Task: keep the front bearing of a servo motor in its aluminium seat. The seat loosens above about 60 C, and then the outer ring could creep round or shift. Heights count rearward from the bearing's rear face.

- Bearing: 42 mm outside. Its outer ring is solid from 35 mm diameter outward; inside that lie its seal and the turning ring.
- The seat's hub ends 0.2 mm below the bearing's face. It offers four M3 threads, 26 mm from the axis on the diagonals.
- The bearing comes pressed on the shaft, with a 44 mm rotor behind. A closed retainer must go onto the shaft before the bearing, as it can pass neither of them later. Once the shaft is in place, and before the winding is fitted, the screws must be driven past the rotor's side.
- Fixed winding parts begin at 4.8 mm, and button heads take 1.7 mm of that.
- Axial load 167.5 N.
- 20,000 a year, in a closed housing at about 90 C.

A flat plate does this, stamped from 2.5 mm S355, tumbled and zinc plated. With the screw heads it takes 4.2 of the 4.8 mm.

- The hole is 36 mm. The plate presses on the outer ring alone, over a band just under 3 mm wide, and clears the seal and all that turns.
- The bearing stands 0.2 mm proud, so the screws bend the plate down over that gap. It stays pressed on the ring when the seat has opened with heat.
- The outline is a 48 mm square with 5.5 mm corners. It reaches the screws on the diagonals with about 4 mm of metal round each 3.4 mm hole, and wastes less strip than a full ring of that reach.
- At a 26 mm radius, the 5.6 mm heads clear the rotor by about 1 mm, so a key can pass.

CAD program (CadQuery, mm):

```python
"""Bearing retainer. Clamps the fixed bearing's outer ring against its shoulder, so that it can't creep when the flange is warm. Its screws lie outside the rotor."""

import cadquery as cq

race_relief_d = 36
retainer_w = 48
retainer_r = 5.5
retainer_t = 2.5
retainer_hole = 3.4
retainer_screw_r = 26

result = (
    cq.Workplane("XY")
    .rect(retainer_w, retainer_w)
    .extrude(retainer_t)
    .edges("|Z")
    .fillet(retainer_r)
    .cut(cq.Workplane("XY").circle(race_relief_d / 2).extrude(retainer_t))
    .cut(
        cq.Workplane("XY")
        .polarArray(retainer_screw_r, 45, 360, 4)
        .circle(retainer_hole / 2)
        .extrude(retainer_t)
    )
)
```
